- Closes one end of a turning conveyor drum, carries it on a fixed shaft and passes the drive torque into it.
- Datum: the seat on the drum's welded ring, z outward.
- Drum: bore 384; ring bore 330. Ten M10 threads on a 352 circle, at 30-degree steps with two places missing.
- Bearing 130 x 31, from z = -12 to 19. Two lip seals 90 x 10, from z = 28 to 48.
- Inside, an internally toothed rim sits at z = -14 on a 288 pilot bore, with eight M8 screws and two 10 mm dowels on a 304 circle.
- A fixed-axis pinion runs between radii 81 and 141 and ends at z = -19.
- Loads: 1,420 N m; up to 31 kN at the bearing.
- Oil inside; dust and water jets outside. It must come off without hammering.
- 600 needed yearly.

One piece has to hold bearing, seals, rim and drum on a common axis, so I cast it in iron and turn all the seats. Sand casting suits the dished shape at 600 a year.

A 329.86 spigot centres it in the ring. The 22 mm rim carries an O-ring groove for the drum's bore. Ten counterbored holes take the M10 screws, which hold about 6,900 N m by friction. Two further M10 threads jack the housing off its seat. The ring is cut away at its two missing places, so oil reaches all twelve holes, which lie inside the O-ring: each M10 screw needs a bonded seal, 16 across, under its head, and each jack thread a set screw in thread sealant.

The inside is dished to a wall of about 14 mm, with six ribs tying the bearing boss to the outer rim. The boss is 156 across, so it stays 3 mm inside the pinion's path. The pilot for the toothed rim ends at z = -17, 2 mm short of the pinion's face. A snap-ring groove holds the bearing against its shoulder.

The part in CadQuery (millimetres):

```python
"""Gear end housing."""

from math import acos, cos, degrees, radians, sin, tan
import cadquery as cq

EDGE = 1
PIN_PRESS = 0.025
MAIN_PRESS = 0.03
CAST_FILLET = 3
CAST_ROUND = 4
PITCH = {5: 0.8, 6: 1, 8: 1.25, 10: 1.5, 12: 1.75, 16: 2}  # ISO 261 coarse
CLEAR = {5: 5.5, 6: 6.6, 8: 9, 10: 11}  # ISO 273 medium
COUNTERBORE = {6: 11, 8: 14, 10: 18}  # for ISO 4762 heads
MAIN_BEARING = (60, 130, 31)  # 6312-2RS
SNAP_RING = {37: (1.5, 38.2, 1.6, 2.3, 8), 130: (2.5, 132.3, 2.7, 4, 16)}  # type SB by bore: thickness, groove diameter, groove width, back, gap
SHELL_BORE = 384
SEAT_X = 330  # where each end housing bears on its ring
RING_BORE = 330
END_SCREWS, END_CIRCLE, END_FROM, END_SCREW_SEAT = 12, 352, 15, 11  # M10
END_RIM_W, END_FLAT_D, END_SPIGOT_L = 22, 320, 14
END_RIM_PLAY, END_PILOT_PLAY = 0.3, 0.14  # in the shell; in the end ring and the geared rim, H8/f7
END_HUB_D, END_HUB_H, END_CONE_H = 120, 50, 33
END_DISH_D, END_WEB, END_BOSS_D, END_BOSS_L, END_RIBS, END_RIB_T = 272, 14, 156, 22, 6, 10
RIM_O_RING, RIM_O_RING_Z = (375, 5.7, 7.2), 11.5  # bore, cord, groove width
MAIN_BEARING_X = 318
MAIN_SHOULDER_D = 116
SEAL, SEAL_X, SEAL_STOP_D = (70, 90, 10), 358, 82  # DIN 3760
HELIX = 13
MODULE_1, INPUT_TEETH, FIRST_WHEEL_TEETH = 2, 14, 75
MODULE_2, COUNTER_TEETH, SECOND_WHEEL_TEETH = 2.5, 31, 55
MODULE_3 = 3
OUTPUT_TEETH = 18
RIM_TEETH = 92
COUNTER_R = MODULE_1 * (INPUT_TEETH + FIRST_WHEEL_TEETH) / 2 / cos(radians(HELIX))
SECOND_CENTRES = MODULE_2 * (COUNTER_TEETH + SECOND_WHEEL_TEETH) / 2 / cos(radians(HELIX))
OUTPUT_R = MODULE_3 * (RIM_TEETH - OUTPUT_TEETH) / 2
COUNTER_ANGLE = 61
OUTPUT_ANGLE = COUNTER_ANGLE + degrees(acos((COUNTER_R**2 + OUTPUT_R**2 - SECOND_CENTRES**2) / (2 * COUNTER_R * OUTPUT_R)))
RIM_PILOT_D = 288
RIM_PILOT_L = 3
RIM_SCREWS = 8
RIM_CIRCLE = 304
RIM_DOWEL = (10, 30)
RIM_THREAD_L, RIM_DOWEL_DEPTH = 18, 17  # in the end housing
RIM_DOWEL_FROM = 180 / RIM_SCREWS
RING_GAP_ANGLE = -round(OUTPUT_ANGLE)
GEAR_END_ANGLES = [RING_GAP_ANGLE + 360 * k / END_SCREWS for k in range(END_SCREWS) if k not in (0, 2)]  # the drum's ring is cut away at these two places and has no thread there
GEAR_JACK_ANGLES = (RING_GAP_ANGLE + 45, RING_GAP_ANGLE + 225)


def around(r, angles):
    """Places on a circle about z."""
    return [(r * cos(radians(angle)), r * sin(radians(angle))) for angle in angles]


def evenly(count, first=0):
    return [first + 360 * k / count for k in range(count)]


def outline(*corners):
    """A closed outline through (r, z) corners. A third number rounds the corner, or chamfers it if negative."""
    points = [c[:2] for c in corners]
    sketch = cq.Sketch().polygon(points + points[:1])
    for r, z, size in (c for c in corners if len(c) == 3):
        corner = sketch.reset().vertices(cq.selectors.NearestToPointSelector((r, z, 0)))
        sketch = corner.fillet(size) if size > 0 else corner.chamfer(-size)
    return sketch.reset()


def groove(d, floor_d, z0, z1):
    """The corners of a square groove, for an outline that runs from z0 to z1."""
    return (d / 2, z0), (floor_d / 2, z0), (floor_d / 2, z1), (d / 2, z1)


def bore_clip_groove(d, z):
    """The groove of a snap ring that ends at z."""
    _, floor_d, width, *_ = SNAP_RING[round(d)]
    return groove(d, floor_d, z - width, z)


def turned(*corners):
    """A solid turned about z from (r, z) corners."""
    return cq.Workplane("XZ").polyline(corners).close().revolve(360, (0, 0, 0), (0, 1, 0))


def drilled(d, depth):
    """A blind hole from z = 0 upward, with the drill's point."""
    return turned((0, 0), (d / 2, 0), (d / 2, depth), (0, depth + 0.3 * d))


def tapped(d, depth):
    """A blind thread from z = 0 upward, drilled three pitches deeper."""
    core_d, core_depth = round(d - PITCH[d] + 0.01, 1), depth + 3 * PITCH[d]
    return turned((0, 0), (d / 2, 0), (d / 2, depth), (core_d / 2, depth), (core_d / 2, core_depth), (0, core_depth + 0.3 * core_d))


END_CONE = (END_HUB_D / 2 + 1, END_CONE_H, 6), (END_FLAT_D / 2, END_RIM_W)  # outside, as cast
END_DISH = (END_DISH_D / 2 - 1, END_RIM_W + 3 - END_WEB, 6), (END_BOSS_D / 2 + 1.5, END_CONE_H - 2 - END_WEB, 6)  # inside, as cast
GEAR_END_HOLES, GEAR_JACK_THREADS = (around(END_CIRCLE / 2, angles) for angles in (GEAR_END_ANGLES, GEAR_JACK_ANGLES))
END_THREADS = around(RIM_CIRCLE / 2, evenly(RIM_SCREWS, -END_FROM))
END_DOWELS = around(RIM_CIRCLE / 2, evenly(2, -END_FROM - RIM_DOWEL_FROM))


def end_housing_section():
    """From its seat on the end ring outward, with the rim's pilot."""
    rim_d, spigot_d = SHELL_BORE - END_RIM_PLAY, RING_BORE - END_PILOT_PLAY
    bearing_z, seal_z = MAIN_BEARING_X - SEAT_X, SEAL_X - SEAT_X
    bore_r, shoulder_z = (MAIN_BEARING[1] - MAIN_PRESS) / 2, bearing_z + MAIN_BEARING[2]
    pilot_r, pilot_z = (RIM_PILOT_D - END_PILOT_PLAY) / 2, -END_SPIGOT_L - RIM_PILOT_L
    return outline(
        (SEAL[1] / 2, END_HUB_H, -EDGE), (END_HUB_D / 2, END_HUB_H, -EDGE), *END_CONE,
        (rim_d / 2, END_RIM_W, -3), *groove(rim_d, RIM_O_RING[0], RIM_O_RING_Z + RIM_O_RING[2] / 2, RIM_O_RING_Z - RIM_O_RING[2] / 2), (rim_d / 2, 0, -EDGE),
        (spigot_d / 2, 0), (spigot_d / 2, -END_SPIGOT_L, -EDGE),
        (pilot_r, -END_SPIGOT_L), (pilot_r, pilot_z, -0.5), (END_DISH_D / 2, pilot_z), *END_DISH, (END_BOSS_D / 2, -END_BOSS_L),
        (bore_r, -END_BOSS_L, -EDGE), *bore_clip_groove(2 * bore_r, bearing_z), (bore_r, shoulder_z),
        (MAIN_SHOULDER_D / 2, shoulder_z), (MAIN_SHOULDER_D / 2, seal_z - 5), (SEAL_STOP_D / 2, seal_z - 5), (SEAL_STOP_D / 2, seal_z), (SEAL[1] / 2, seal_z))


def ribbed(section):
    """An end housing of this section, with the ribs inside its dish."""
    rib_l, rib_h = (END_DISH_D - END_BOSS_D) / 2 + END_RIB_T, END_SPIGOT_L / 2 + END_RIM_W - 2
    draft = 2 * rib_h * tan(radians(2))
    rib = (
        cq.Workplane(origin=(0, 0, -END_SPIGOT_L / 2))
        .rect(rib_l, END_RIB_T)
        .workplane(offset=rib_h)
        .rect(rib_l + draft, END_RIB_T + draft)
        .loft()
        .edges("<Z")
        .filter(lambda edge: edge.Length() > rib_l / 2)
        .fillet(CAST_ROUND)
    )
    ribs = cq.Workplane().polarArray((END_DISH_D + END_BOSS_D) / 4, 180 / END_RIBS, 360, END_RIBS).eachpoint(rib.val())
    body = cq.Workplane("XZ").placeSketch(section).revolve(360, (0, 0, 0), (0, 1, 0))
    pieces = body.val(), cq.Compound.makeCompound(ribs.vals())

    def at_rib_root(edge):
        """Whether the edge lies where a rib meets the dish."""
        middle = cq.Vertex.makeVertex(*edge.positionAt(0.5).toTuple())
        return all(piece.distance(middle) < 0.01 for piece in pieces)

    return body.union(ribs).edges().filter(at_rib_root).fillet(CAST_FILLET)


casting, thread, dowel_hole = ribbed(end_housing_section()), tapped(8, RIM_THREAD_L), drilled(RIM_DOWEL[0] - PIN_PRESS, RIM_DOWEL_DEPTH)
housing = (
    casting.copyWorkplane(cq.Workplane(origin=(0, 0, END_RIM_W)))
    .pushPoints(GEAR_END_HOLES)
    .cboreHole(CLEAR[10], COUNTERBORE[10], END_RIM_W - END_SCREW_SEAT, END_RIM_W)
    .pushPoints(GEAR_JACK_THREADS)
    .hole(10)
)
for hole, places in ((thread, END_THREADS), (dowel_hole, END_DOWELS)):
    housing = housing.cut(cq.Workplane(origin=(0, 0, -END_SPIGOT_L)).pushPoints(places).eachpoint(hole.val()))

result = housing
```
